Background: a pin hangs from the rotating turret of a heavy robot and strikes a steel slider on the fixed base, which ends the turn.

Heights are from the underside of the turret's lug, up positive.

- Lug: 40 mm bore from 0 to 50 mm, with a recess of 50 mm diameter above it. It is open from above.
- Slider: its top is at -40 mm.
- Slider's track: its top is at -68 mm, and the pin must pass over it freely.
- The pin's axis runs on a 296 mm radius; peak drive torque is 12 kN m, either way.
- A harder overrun may bend the pin, so it must be replaceable without removing the turret.
- It must not drop out if its fit loosens.
- Quantity: 400 a year.

The side force is 12 kN m / 0.296 m = 40.5 kN. The pin ends at -64 mm, 4 mm above the track, and overlaps the slider by about 22 mm below its top. The force then acts some 51 mm under the lug: 40.5 kN × 51 mm / 6,280 mm³ = 330 MPa. That calls for quenched and tempered 42CrMo4, turned from bar and blackened.

Only the length inside the lug is made 0.04 mm oversize for a press fit. The shank below is 39.6 mm, so it drops through the bore from above and pressing starts only over the last 50 mm. A short cone between the two diameters leads the fit in.

A head 48 mm across and 8 mm high rests on the lug, sets the depth and stops the pin from falling through. The lower end has a 1.5 mm chamfer.

The bore leaves the shank only 0.2 mm a side, so a bent one won't come up through it, and a plain head would give a puller no hold. The head therefore has an M16 thread, 30 mm deep, in its centre. The bent shank is sawn off flush under the lug, and the rest is drawn up with a stud, and a nut on a bridge that stands on the lug. The fit presses with about 70 MPa, so at a friction of 0.2 it holds 70 MPa × π × 40 mm × 50 mm × 0.2 = 88 kN. That is 560 MPa in the stud's 157 mm², which calls for class 10.9.

CAD program (build123d, mm):

```python
"""Stop pin. The underside of the turret's lug, from which the brief measures, is at z = 280."""

from build123d import *

CENTRE = (0, 0)
PRESS = 0.04
STOP_PIN_D = 40
STOP_PIN_END = 216
STOP_PIN_HEAD = (48, 8)
STOP_PIN_THREAD = (16, 30)  # M16, to draw the stump once a bent shank is sawn off
STOP_LUG_Z = (280, 330)


def spot(axis, at, point):
    """The point (u, v) of a plane across an axis."""
    u, v = point
    return {"X": (at, u, v), "Y": (u, at, v), "Z": (u, v, at)}[axis]


def outline(corners):
    """A polygon of corners (u, v) or (u, v, radius)."""
    points = [c[:2] for c in corners]
    if sum(a[0] * b[1] - b[0] * a[1] for a, b in zip(points, points[1:] + points[:1])) < 0:
        points.reverse()
    with BuildSketch() as sketch:
        Polygon(*points, align=None)
        for u, v, radius in (c for c in corners if len(c) == 3 and c[2]):
            fillet(sketch.vertices().sort_by_distance((u, v, 0))[0], radius)
    return sketch.sketch


def turned(axis, profile, centre=CENTRE, mode=Mode.ADD):
    """Revolves a profile of (diameter, place along the axis), closed to the axis at both ends."""
    points = [(profile[0][1], 0), *[(at, d / 2) for d, at in profile], (profile[-1][1], 0)]
    origin, way = spot(axis, 0, centre), Vector(spot(axis, 1, CENTRE))
    plane = Plane(origin, way, way.cross(Vector(spot(axis, 0, (-1, 0)))))
    revolve((plane * outline(points)).faces(), Axis(origin, way), mode=mode)


(low, high), (head_d, head), free_d = STOP_LUG_Z, STOP_PIN_HEAD, STOP_PIN_D - 0.4
with BuildPart() as part:
    turned("Z", [(free_d - 3, STOP_PIN_END), (free_d, STOP_PIN_END + 1.5), (free_d, low - 4), (STOP_PIN_D + PRESS, low - 1), (STOP_PIN_D + PRESS, high),
                 (head_d, high), (head_d, high + head - 1), (head_d - 2, high + head)])
    thread_d, deep = STOP_PIN_THREAD
    turned("Z", [(thread_d, high + head), (thread_d, high + head - deep)], mode=Mode.SUBTRACT)

result = part.part
```
